Four punches trim 0.5 mm brass strip (340 MPa in shear) against this replaceable insert in a stamping die. Burr limit: 0.05 mm. Datum: die centre and die face, y along the strip.

Punch sections, centred on y, corners R0.2, as x range by width:
- y 52: 4.2/6 by 1.2; 6/7 by 6.4
- y 28: 0.7/3.5 by 2.4; 3.5/4.5 by 6.4
- y 12: -2.3/-0.5 by 3.6; -0.5/1 by 6.4
- y -36: -10.3/-9 by 8.4; -9/-8.4 tapering 6.4 to 5.2; -8.4/-2 by 5.2

They enter 1.5 mm. Slugs drop into round holes below, 8.5, 8.5, 8 and 13.5 mm, centred under the sections.

The die plate's window is 26 mm wide, y -44 to 58, 18 deep, corners R2. Strip guides hold the long edges down. Lifters, 4.47 mm with 6 mm heads stopping 8 below the face, work at (8.5,40/0/-24) and (-6,40/0).

Take 14 kN downward. Grinding the face must not change the cut. 20 a year.

A low burr needs a small, even gap between punch and die. I set 0.035 mm a side, 7% of the strip's thickness, so each opening is its punch's section grown by that much.

The edges must last, so the insert is D2 at 60 HRC. It is drilled soft, hardened and ground; then the wire cuts edges and outline, free of hardening distortion. The outline leaves 0.003 mm a side in the window, because any play there comes out of the cutting gap.

Each opening is straight for the top 4 mm. The punch goes in 1.5 mm, and grinding the face within this land leaves the size unchanged. A shim under the insert, as thick as what was ground off and with the same openings, brings the face back level with the die's, so that the punches enter as far as before and the guides still hold; the lifters are shortened by as much. Below it a plain rectangular relief, 0.3 mm a side larger than the section's greatest length and width, frees the slug. The reliefs are sunk by electrode, and all fit within the round holes underneath.

Five lifter holes are 4.5 mm for the top 8 mm and 6.8 mm below, and the step stops the lifters' heads.

The model, in build123d:

```python
"""Trimming insert, with z = 0 on its underside and the die's face at z = 18; x and y are from the die's centre."""

from build123d import *

CORE = {3: 2.5, 4: 3.3, 5: 4.2, 8: 6.8, 12: 10.2, 20: 18.5}
DIE_T = 18
FEED = 8
CUT_GAP = 0.035
LAND, RELIEF, PUNCH_R = 4, 0.3, 0.2
CARRIER_X = 8.5
SENSE_Y = 12 * FEED
TIP_X, TAB_Y = -9, -4.5 * FEED  # the tab punch cuts the strip's left edge back to the tabs' tips
PILOTS = [(CARRIER_X, n * FEED) for n in (13, 5, 0, -3, -13, -18)]
SENSOR = (CARRIER_X, SENSE_Y)
BARREL_X = (0.8, 6.2)
PUNCHES = {  # station, and half the section as (x, half width), from one end to the other
    "Coining punch": (8 * FEED, [(0.5, 2), (4, 2)]),
    "Link punch": (6.5 * FEED, [(7, 3.2), (6, 3.2), (6, 0.6), (4.2, 0.6)]),
    "Wing punch": (3.5 * FEED, [(4.5, 3.2), (3.5, 3.2), (3.5, 1.2), (0.7, 1.2)]),
    "Neck punch": (1.5 * FEED, [(1, 3.2), (-0.5, 3.2), (-0.5, 1.8), (-2.3, 1.8)]),
    "Tab punch": (TAB_Y, [(-10.3, 4.2), (TIP_X, 4.2), (TIP_X, 3.2), (-8.4, 2.6), (-2, 2.6)]),
    "Prebend punch": (-7 * FEED, [(x, 3) for x in BARREL_X]),
    "Bend punch": (-10 * FEED, [(x, 3) for x in BARREL_X]),
}
TRIMS = ["Link punch", "Wing punch", "Neck punch", "Tab punch"]
INSERT_W, INSERT_R, INSERT_PLAY = 26, 2, 0.003  # a side; the wire skims each insert to its measured window
INSERTS = {"Piercing insert": (74, 120), "Trimming insert": (-44, 58), "Forming insert": (-88, -48)}
EJECTORS = [(x, PUNCHES["Bend punch"][0]) for x in (-2, CARRIER_X)]  # two lifters at the bend punch, outside this insert
LIFTERS = [SENSOR, *PILOTS[1:], (-6, 80), (-6, 40), (-6, 0), (CARRIER_X, -62), *EJECTORS]  # hollow, for the pins that dip into them
LIFTER_D = 4.5
LIFTER_GUIDE = 8
STRIPPER_INSERTS = {"Piercing stripper insert": (88, 122), "Trimming stripper insert": (-45, 74)}
STRIPPER_INSERT_W = 28
ON_FLOOR = (Align.CENTER, Align.CENTER, Align.MIN)


def holes(places, d, z0, z1):
    with Locations(*[(x, y, min(z0, z1)) for x, y in places]):
        Cylinder(d / 2, abs(z1 - z0), align=ON_FLOOR, mode=Mode.SUBTRACT)


def patch(x0, x1, y0, y1, grow=0, r=0):
    """A rectangle's corners as (x, y, radius)."""
    return [(x0 - grow, y0 - grow, r), (x1 + grow, y0 - grow, r), (x1 + grow, y1 + grow, r), (x0 - grow, y1 + grow, r)]


def outline(corners):
    """A face from corners (x, y, radius)."""
    with BuildSketch() as sketch:
        with BuildLine():
            Polyline([corner[:2] for corner in corners], close=True)
        make_face()
        for x, y, r in corners:
            if r:
                fillet(sketch.vertices().sort_by_distance((x, y, 0))[0], r)
    face = sketch.face()
    return face if face.normal_at().Z > 0 else -face


def section_corners(name):
    y, half = PUNCHES[name]
    return [(x, y + h, PUNCH_R) for x, h in half] + [(x, y - h, PUNCH_R) for x, h in reversed(half)]


def section(name, grow=0):
    """A shaped punch's section at its station, or an opening larger all round."""
    with BuildSketch() as sketch:
        add(outline(section_corners(name)))
        if grow:
            offset(amount=grow)
    return sketch.face()


def relief(name):
    """The opening that lets a punch or its slugs pass freely."""
    y, half = PUNCHES[name]
    xs, widths = zip(*half)
    return patch(min(xs), max(xs), y - max(widths), y + max(widths), RELIEF, 0.5)


def window(name, grow=0):
    """The opening for an insert, in die plate or stripper."""
    width, ends = (INSERT_W, INSERTS[name]) if name in INSERTS else (STRIPPER_INSERT_W, STRIPPER_INSERTS[name])
    return patch(-width / 2, width / 2, *ends, grow, INSERT_R)


def insert_outline(name):
    return window(name, -INSERT_PLAY)


def insert_at(place, inserts):
    return next((name for name, (y0, y1) in inserts.items() if y0 < place[1] < y1), None)


def within(name, places, inserts=INSERTS):
    """The places that lie in an insert, or with None in the plate itself."""
    return [place for place in places if insert_at(place, inserts) == name]


def lifter_holes(name):
    holes(within(name, LIFTERS), LIFTER_D, 0, DIE_T)
    holes(within(name, LIFTERS), CORE[8], 0, DIE_T - LIFTER_GUIDE)


with BuildPart() as insert:
    extrude(outline(insert_outline("Trimming insert")), DIE_T)
    lifter_holes("Trimming insert")
    for name in TRIMS:  # a straight land over a relief, in place of the usual taper
        extrude(section(name, CUT_GAP), DIE_T, mode=Mode.SUBTRACT)
        extrude(outline(relief(name)), DIE_T - LAND, mode=Mode.SUBTRACT)

result = insert.part
```
